Design the large gear that winds a breaker's closing spring. It runs loose on the cam shaft and turns it through a pawl, so that the shaft can fly ahead when the breaker closes.

From the shaft's axis, seen from the front, with the spring discharged and angles anticlockwise from the right:
- shaft 22 mm, with a bush 22 × 25 × 12 mm
- pinion at 70 mm and 9.3 degrees: 21 teeth, module 2, 20 degrees, 12.5 mm wide
- pawl's pin, 7 mm, at 38 mm and −130 degrees, pressed in 12 mm deep from the rear face and relieved over the first 1.5 mm; the pin of the pawl's spring, 4 mm, at 41 mm and 86.4 degrees further anticlockwise; both stand out to the rear
- the pawl, 5 mm thick, on its pin 0.1 mm behind the gear
- a fixed post, 11.5 mm thick, at 57 mm, beside the teeth

Along the shaft 13 mm are free between a shim and the charging cam.

The gear passes 38 N m at 7 rpm. The pawl presses on its pin with 38 N m / 25.5 mm = 1.5 kN. Greased, indoors; 2,000 a year.

At 70 mm from a 21-tooth pinion of module 2, the gear gets 2 × 70 / 2 − 21 = 49 teeth. It is then 102 mm across the tips, which pass the fixed post with about 0.25 mm to spare, so a larger gear would not fit.

The width of 12.8 mm leaves 0.2 mm of end play in the 13 mm gap. The tooth force is 38 N m / 49 mm = 776 N; over 12.4 mm in mesh that gives about 776 / (12.4 × 2 × 0.4) = 78 MPa at the root. 42CrMo4, turned, hobbed and blackened, is ample.

The bore is 25 mm for the bush, which lies 0.4 mm inside both faces; a chamfer at the rear leads it in. The two pin seats are made in a jig after hobbing. The pawl's pin bears on 7 × 10.5 mm, and the pawl pushes on it behind the gear, 9.4 mm from the middle of that length: 1.5 kN / 73.5 mm² × (1 + 6 × 9.4 / 10.5) = 130 MPa at its rear edge, which the steel bears easily. Its seat keeps 5 mm of steel to the tooth roots, the spring pin's 3.5 mm.

The model, in CadQuery:

```python
"""Charging gear. x points at the pinion; z = 0 is the rear face, and z runs to the front."""

import math
import cadquery as cq


def polar(r, angle, origin=(0, 0)):
    return origin[0] + r * math.cos(math.radians(angle)), origin[1] + r * math.sin(math.radians(angle))


def turned(point, angle, origin=(0, 0)):
    """Where a point lies, of a piece that stands at origin and is turned by angle."""
    return polar(point[1], angle + 90, polar(point[0], angle, origin))


def local(point, origin, angle=0):
    return turned((point[0] - origin[0], point[1] - origin[1]), -angle)


def corner(a, b, opposite):
    """The angle between the sides a and b of a triangle."""
    return math.degrees(math.acos((a * a + b * b - opposite * opposite) / (2 * a * b)))


MODULE = 2
GEAR_TEETH = 49
BACKLASH = 0.1
CAM = (0, 0)
DRIVE_WAY = 9.3
GEAR_W = 12.8
GEAR_BUSH = (22, 25, 12)
NECK_PIN = 4
ROLLER_PIN = 7
RETURN_SPAN = 34
PAWL_WAY = -130
PAWL_R = 38
PAWL = polar(PAWL_R, PAWL_WAY)
PAWL_ANCHOR = polar(41, PAWL_WAY + 35 + corner(37, 41, RETURN_SPAN))


def teeth(module, count):
    """Involute spur teeth, 20 degrees, as a closed outline; the first tooth stands on +x."""
    pitch = module * count / 2
    base, tip, root = pitch * math.cos(math.radians(20)), pitch + module, pitch - 1.25 * module
    involute = lambda r: math.tan(math.acos(base / r)) - math.acos(base / r)
    half = lambda r: math.degrees((math.pi * module / 2 - BACKLASH) / (2 * pitch) + involute(pitch) - involute(r))
    radii = [root + (tip - root) * (k / 4) ** 1.5 for k in range(5)]
    step = 360 / count
    outline = cq.Workplane("XY").moveTo(*polar(root, -half(root)))
    for k in range(count):
        rising, falling = ([polar(r, k * step + side * half(r)) for r in radii] for side in (-1, 1))
        outline = (
            outline.spline(rising[1:], includeCurrent=True)
            .threePointArc(polar(tip, k * step), falling[-1])
            .spline(falling[-2::-1], includeCurrent=True)
            .threePointArc(polar(root, (k + 0.5) * step), polar(root, (k + 1) * step - half(root)))
        )
    return outline.close()


gear = (
    teeth(MODULE, GEAR_TEETH)
    .pushPoints([CAM]).circle(GEAR_BUSH[1] / 2)
    .pushPoints([local(PAWL, CAM, DRIVE_WAY)]).circle(ROLLER_PIN / 2)
    .pushPoints([local(PAWL_ANCHOR, CAM, DRIVE_WAY)]).circle(NECK_PIN / 2)
    .extrude(GEAR_W)
)

# Chamfer at the mouth of the bush's bore
result = gear.faces("<Z").edges(cq.selectors.NearestToPointSelector((*CAM, 0))).chamfer(0.4)
```
